Two coarse focus knobs, one on each side of a microscope's arm, must turn as one on this shaft, while a 3 mm fine-focus shaft turns freely through its middle. Measured from the middle of the arm, near side positive, it lies in two greased 6.07 mm bores, a pinion sleeve's from -10.9 to 32.8 mm and a bush's from -14 to -29.5 mm, and goes in from the far side through a 12 mm hole before that bush; the knobs' steel hubs, with eyes of 4.95 x 6.05 mm, sit at 33 to 36 mm on both sides under M6 x 0.75 nuts 3 mm high. A spring washer pulls the far knob outward with 110 N, which has to end on the bush's inner face, a hand forcing a knob at its stop sends up to 370 N mm along the shaft, and 20,000 are made yearly.

The 110 N pull needs a shoulder inside the arm, so the shaft has a collar 10 mm in diameter and 3 mm thick. It fills the 3.1 mm between sleeve and bush with 0.1 mm of play, and still passes the 12 mm hole. On the bush it presses with 110 / 50 mm² = 2.2 MPa.

The rest is 6 mm in diameter, which leaves 0.05 to 0.07 mm to run in the bores, and is drilled through at 3.1 mm for the fine shaft. Both ends have two flats 4.9 mm apart, from 33 mm outward, so the hubs are driven by shape and not by the nuts' grip. The M6 x 0.75 thread starts at 36 mm, and the shaft ends at 39.5 mm, just past the nuts.

The flats leave the thinnest wall, 0.9 mm. Taken as a tube of 4.9 over 3.1 mm, it sees 370 x 2.45 / 47.5 = 19 MPa, which is light for free-cutting steel. The piece is turned, its flats are milled, and it is blackened.

CAD program (FreeCAD, mm):

```python
"""Coarse shaft."""

import FreeCAD as App
import Part
from FreeCAD import Vector

SHAFT_D = 6
SHAFT_FLATS = 4.9
SHAFT_END = 39.5
BUSH_END = 14
FINE_D = 3
WEB_Z = (33, 36)
THRUST_Z = (-BUSH_END, 3 - BUSH_END)

# shaft with chamfered ends
shaft = Part.makeCylinder(SHAFT_D / 2, 2 * SHAFT_END, Vector(0, 0, -SHAFT_END))
shaft = shaft.makeChamfer(0.5, [e for e in shaft.Edges if isinstance(e.Curve, Part.Circle)])

# thrust collar
collar = Part.makeCylinder(5, THRUST_Z[1] - THRUST_Z[0], Vector(0, 0, THRUST_Z[0]))
shaft = shaft.fuse(collar).removeSplitter()

# bore for the fine shaft
shaft = shaft.cut(Part.makeCylinder((FINE_D + 0.1) / 2, 2 * SHAFT_END + 2, Vector(0, 0, -SHAFT_END - 1)))

# two flats at each end
length = SHAFT_END - WEB_Z[0]
for z in (-SHAFT_END, WEB_Z[0]):
    for x in (-4, SHAFT_FLATS / 2):
        shaft = shaft.cut(Part.makeBox(4 - SHAFT_FLATS / 2, 8, length, Vector(x, -4, z)))

result = shaft.removeSplitter()
Part.show(result)
```
